- Stands on the middle of a cart's fixed rear axle and carries the lower end of a diagonal stay to the deck.
- Datum: the axle's axis.
- The 16 mm steel axle has a flat 6 mm behind its axis, 10.6 mm high and 24 mm wide. An M6 bolt passes through it from the front, level with the axis.
- The stay's cleat has a flat foot 20 mm long along the cart, resting 34 mm above the axis. Its 6.6 mm hole is 16 mm behind the axis and takes an M6 screw from above.
- The stay's eye is 22 mm above the foot and as far behind the axis as the hole. The stay's middle runs 16 mm to the left of the hole. It pushes or pulls with 75 N level and 61 N upright.
- Mud and spray. Ten a year.

The cleat's hole is 10 mm behind the axle's flat, so a 20 mm square bar puts it in the bar's centre and gives the foot its full length of support. The post is sawn from mild steel 44 mm long, reaching 10 mm below the bolt's axis, and zinc plated.

The stay tries to tip the post: 75 N x 56 mm + 61 N x 10 mm = 4.8 N m. The post's plain face bears on the flat and resists this, so the bolt is only stretched. Over half the flat's height, 5.3 mm, that takes 0.9 kN of clamping.

The stay also runs 16 mm to the left of the bolt. Its 75 N twists the post on the flat with 1.2 N m, which over half the post's width, 10 mm, takes 0.12 kN more. Its 61 N turns the post about the bolt with 1.0 N m, and only friction holds that: at a coefficient of 0.15 and a mean radius of 5 mm it takes 1.3 kN, and the 61 N itself takes 0.4 kN. All added up, that is 2.7 kN. An M6 bolt of class 8.8, tightened with 9 N m, clamps with about 7.5 kN.

The cross thread runs right through the 20 mm, and the top thread is 14 mm deep. They stay 17 mm apart, so neither screw can meet the other.

The part in build123d (millimetres):

```python
"""Stay post. The origin is the middle of its top, 34 mm above the axle's axis and 16 mm behind it; x points to the rear, z up."""

from build123d import *

HIGH = (Align.CENTER, Align.CENTER, Align.MAX)
STAY_POST, STAY_POST_H, STAY_POST_DROP, STAY_POST_TAP = 20, 44, 10, 14

with BuildPart() as p:
    Box(STAY_POST, STAY_POST, STAY_POST_H, align=HIGH)
    Cylinder(3, STAY_POST_TAP, align=HIGH, mode=Mode.SUBTRACT)  # M6
    with Locations((0, 0, STAY_POST_DROP - STAY_POST_H)):
        Cylinder(3, STAY_POST, rotation=(0, 90, 0), mode=Mode.SUBTRACT)  # M6

result = p.part
```
